- Supports the lower end of a boat's upright rudder tube, where it passes through a 3 mm plastic hull.
- Datum: the rudder's axis at the hull's inner face; z up.
- The tube is 16 mm across and goes through a 16.4 mm hole in the hull.
- The hull's inside falls forward at about 7° there and is curved across.
- A plywood shelf holds the same tube higher up, at z = 66.
- The rudder pushes sideways with up to 100 N, acting at z = -68.
- The joint must keep sea water out. It can hardly be reached once the boat is closed.
- 20 a year.

The tube is a lever over the hull's bottom. With the shelf at 66 mm and the step's middle at 10 mm, the step must hold 100 x (68 + 66) / (66 - 10) = 240 N. The 3 mm skin alone would take that on the edge of a hole.

So the step is a collar about 20 mm high. Along the 16 mm tube that makes 240 / (16 x 20) = 0.75 MPa, which is little for nylon. It is a cone, about 44 mm across at the foot and 32 mm at the top: wide where it spreads load into the skin, and still nearly 8 mm thick round the tube above.

The underside follows the hull's slope and curve, which is why I print it in PA12. The 16.4 mm bore leaves a gap for epoxy, and the step is bonded to tube and hull over its full faces, which also makes the seal.

The part in FreeCAD (millimetres):

```python
"""Rudder step, in the boat's own frame: x forward from the stern, y to port, z up from the sheer, the seam between hull and deck.

The brief's datum, the rudder's axis at the hull's inner face, lies at (85, 0, -120) here.
"""

import math
import FreeCAD as App
import Part
from FreeCAD import Vector

WALL = 3
BOND = 0.1  # glue line
RUN_OUT = 30
HULL_ROWS = [  # under water
    (0, -112, 218, 0.8, 0.82, 0.05), (300, -150, 216, 0.8, 0.84, 0.05), (600, -181, 214, 0.82, 0.85, 0.05), (900, -197, 212, 0.85, 0.86, 0.05),
    (1200, -200, 208, 0.85, 0.86, 0.05), (1510, -200, 197, 0.8, 0.84, 0.06), (1800, -198, 181, 0.66, 0.78, 0.1), (2050, -184, 151, 0.5, 0.7, 0.18),
    (2225, -157, 112, 0.42, 0.64, 0.25), (2323, -118, 85, 0.4, 0.62, 0.28), (2381, -65, 60, 0.4, 0.62, 0.3), (2416, -2, 36, 0.4, 0.62, 0.3), (2424, 16, 28, 0.4, 0.62, 0.3)]
TUBE_D = 16
TUBE_HOLE = TUBE_D + 0.4  # leaves room for epoxy in the printed pieces
RUDDER_X = 85
RUDDER_TOP = -132


def fair(rows, x):
    """The row at x, on smooth curves through all rows."""
    k = max(0, min(len(rows) - 2, sum(r[0] <= x for r in rows) - 1))

    def slope(i, j):
        a, b, c = rows[max(i - 1, 0)], rows[i], rows[min(i + 1, len(rows) - 1)]
        if a is b or b is c:
            return (c[j] - a[j]) / (c[0] - a[0])
        return ((b[j] - a[j]) * (c[0] - b[0]) / (b[0] - a[0]) + (c[j] - b[j]) * (b[0] - a[0]) / (c[0] - b[0])) / (c[0] - a[0])

    step = rows[k + 1][0] - rows[k][0]
    t = (x - rows[k][0]) / step
    return [(1 + 2 * t) * (1 - t) ** 2 * rows[k][j] + t * (1 - t) ** 2 * step * slope(k, j) + t * t * (3 - 2 * t) * rows[k + 1][j] + t * t * (t - 1) * step * slope(k + 1, j) for j in range(1, 6)]


def skin_point(rows, x, s, depth=0):
    """A point of the section at x, depth under the skin; s runs from 0 on the centre line to 1 past the sheer."""
    way = math.copysign(1, rows[0][1])

    def on(x, s):
        top, half, a, c, q = fair(rows, x)
        b1, b2, b3 = 3 * s * (1 - s) ** 2, 3 * s * s * (1 - s), s**3
        return Vector(x, half * (a * b1 + c * b2 + b3), top - (top + way * RUN_OUT) * (q * b2 + b3))

    at = x
    for _ in range(6 if depth else 1):
        inward = (on(at + 0.1, s) - on(at - 0.1, s)).cross(on(at, s + 1e-4) - on(at, s - 1e-4)).normalize() * -way
        point = on(at, s) + inward * depth
        at += x - point.x
    return Vector(x, point.y, point.z)


def skin_loft(rows, depth, stations):
    sections = []
    for x in stations:
        half = [skin_point(rows, x, k / 10, depth) for k in range(11)]
        points = [Vector(x, -p.y, p.z) for p in half[:0:-1]] + half
        curve = Part.BSplineCurve()
        curve.interpolate(Points=points, Parameters=[float(k) for k in range(21)])
        sections.append(Part.Wire([curve.toShape(), Part.LineSegment(points[-1], points[0]).toShape()]))
    return Part.makeLoft(sections, True)


def hull_between(aft, fore, depth):
    """A short length of what lies within the hull, for the pieces that are bedded on it."""
    return skin_loft(HULL_ROWS, depth, [aft + (fore - aft) * k / 8 for k in range(9)])


base = Vector(RUDDER_X, 0, RUDDER_TOP)
step = Part.makeCone(26, 16, 32, base)
step = step.cut(Part.makeCylinder(TUBE_HOLE / 2, 32, base))
step = step.common(hull_between(RUDDER_X - 40, RUDDER_X + 40, WALL + BOND))

result = step
Part.show(result)
```
